Behind the end panel of a mains inverter, installers need a recessed bay in which to connect their cables, closed off from the electronics behind. Measured from the panel's inside face, its centre line and the wall (z), the bay carries a terminal block 132 long and 20 high on two M4 screws at x ±60, z 112, and takes the M4 screws of an outside cover at x ±83, z 97, which pass through the 1.2 mm panel. The panel's window is 138 × 74 around z 97, cables enter by glands at x -39, 0 and 39, z 39, and the inner wires leave upward; a transformer begins 33 mm behind the panel, air holes begin at x ±97 and z 144, and 3,000 are needed a year.

Wires enter low and leave at the top, so the bay needs a back and two sides but no ends. That is a hat section: 1.2 mm DC01, cut, folded four times, spot welded to the panel by its flanges and powder coated afterwards.

Its depth lies between two neighbours. At 27 mm the block's 20 mm leaves 7 mm to the panel, and the back still clears the transformer by 33 - 27 - 1.2 = about 5 mm. The inside is 144 mm wide, 6 mm more than the window and 12 more than the block.

The bracket is 108 mm high, from z 26 to 134. It therefore covers the glands as well as the window, and the cables' single cores turn up to the block inside it. The jackets end in the glands, as 27 mm is too shallow to bend a whole cable.

The flanges are 18 mm wide and end at x ±91.2, short of the air holes. They and the back have four 5.4 mm holes for pressed-in M4 nuts, because nobody can hold a loose nut behind a welded bay.

The part in CadQuery (millimetres):

```python
"""Terminal bracket.

The origin is the middle of the back's inner face, at the brief's x 0, z 80.
Here y points down toward the wall, so the brief's z is 80 - y, and z points to the panel, whose inside face is at 27.
"""

import cadquery as cq

PANEL_T = 1.2
BLOCK_HOLES_APART = 120
BLOCK_Z = 112
BAY_W, BAY_H, BAY_Z, BAY_DEPTH, BAY_FLANGE, BAY_SCREWS_APART = 144, 108, 80, 27, 18, 166
LID_Z = 97
CLINCH = {4: (5.4, 7.9), 5: (6.4, 8.7)}  # shank, body


def grid(centre, pitch_x, pitch_y, count_x, count_y):
    """The points of a rectangular pattern about its centre."""
    return [(centre[0] + (i - (count_x - 1) / 2) * pitch_x, centre[1] + (j - (count_y - 1) / 2) * pitch_y) for i in range(count_x) for j in range(count_y)]


def symmetric(half):
    """A run of points and its mirror image about x = 0, from left to right."""
    return [(-x, z) for x, z in reversed(half)] + half


WALL_X = BAY_W / 2 + PANEL_T
FLANGE_X = WALL_X + BAY_FLANGE
UPPER_LINE = symmetric([(BAY_W / 2, 0), (BAY_W / 2, BAY_DEPTH), (FLANGE_X, BAY_DEPTH)])
LOWER_LINE = symmetric([(WALL_X, -PANEL_T), (WALL_X, BAY_DEPTH - PANEL_T), (FLANGE_X, BAY_DEPTH - PANEL_T)])


def at_bend(edge):
    """Whether an edge lies at a wall, not at the end of a flange."""
    return abs(edge.Center().x) < WALL_X + BAY_FLANGE / 2


def inside_bend(edge):
    """Whether an edge lies between the sheet's outermost faces."""
    return -PANEL_T / 2 < edge.Center().z < BAY_DEPTH - PANEL_T / 2


bracket = cq.Workplane("XZ").polyline(UPPER_LINE + LOWER_LINE[::-1]).close().extrude(BAY_H / 2, both=True)

# the inside radius of the bends is the sheet's thickness
bracket = bracket.edges("|Y").filter(lambda e: at_bend(e) and inside_bend(e)).fillet(PANEL_T)
bracket = bracket.edges("|Y").filter(lambda e: at_bend(e) and not inside_bend(e)).fillet(2 * PANEL_T)

holes = (
    cq.Workplane("XY")
    .pushPoints(grid((0, BAY_Z - LID_Z), BAY_SCREWS_APART, 0, 2, 1) + grid((0, BAY_Z - BLOCK_Z), BLOCK_HOLES_APART, 0, 2, 1))
    .circle(CLINCH[4][0] / 2)
    .extrude(BAY_DEPTH, both=True)
)

result = bracket.cut(holes)
```
